- Long wall of the housing round a mill's motor and reducer. One stands at the front and one at the rear, so 120 a year are needed for 60 mills.
- Datum: the middle of the panel described below, the wall's outer face and the top of the base.
- At 515 mm to one side a flat end wall meets it in the end plane, with its edge 40 mm in from the outer face. The mill's frame stands 525 mm to the other side.
- A removable panel, 940 x 480 mm, lies flush in it with 3 mm of gap all round, the lower one above the base. Strips behind the panel's sides reach out to 481 mm from the middle.
- Angles of 40 x 40 x 5 mm, 980 mm long, run along the inside at the base and just under the top.
- On top, at 565 mm, stands one side of the hood with the switchgear.

Most of this wall is opening, since the panel has to be large enough to service the drive. What is left must still carry the hood.

I cut it from 2 mm DC01 by laser and fold both ends back 40 mm. Beside the opening only 42 mm of face remains at each end. With its fold each strip becomes an angle section, which stands far stiffer than a flat strip. One fold also meets the end wall, so that wall needs no bends.

The opening is 946 x 486 mm, the panel plus its gaps. It is open at the bottom: the angle on the base passes behind it and ties the two legs together, so no strip of sheet is needed there. Above it 79 mm of sheet remain, room for the 40 mm angle that takes the hood.

The wall is symmetrical about its middle. Turned round, the same piece serves front and rear.

The part in CadQuery (millimetres):

```python
"""Drive housing wall."""

import cadquery as cq

RIGHT_END = 1630
LEG_TOP = 90
RAIL_H = 80
BASE_TOP = LEG_TOP + RAIL_H
SHEET = 2
BEND_R = 2
RETURN = 40
BELT_Z = 735
DRIVE_LEFT = 600
DRIVE_HOUSING = (DRIVE_LEFT, RIGHT_END)
PANEL_W = 940
PANEL_H = 480
PANEL_GAP = 3
UP = (True, False, False)


def width(pair):
    return pair[1] - pair[0]


def wall_blank(housing, z):
    """A wall that faces -y at y = 0, with both edges folded back."""
    w, h = width(housing), width(z)
    inside = (
        cq.Workplane("XY", origin=(0, SHEET, 0))
        .box(w - 2 * SHEET, RETURN - SHEET, h, centered=UP)
        .edges("|Z and <Y")
        .fillet(BEND_R)
    )
    return (
        cq.Workplane("XY")
        .box(w, RETURN, h, centered=UP)
        .edges("|Z and <Y")
        .fillet(BEND_R + SHEET)
        .cut(inside)
    )


def make_drive_housing_wall():
    opening = cq.Workplane("XY").box(
        PANEL_W + 2 * PANEL_GAP, SHEET, PANEL_H + 2 * PANEL_GAP, centered=UP
    )
    return wall_blank(DRIVE_HOUSING, (BASE_TOP, BELT_Z)).cut(opening)


result = make_drive_housing_wall()
```
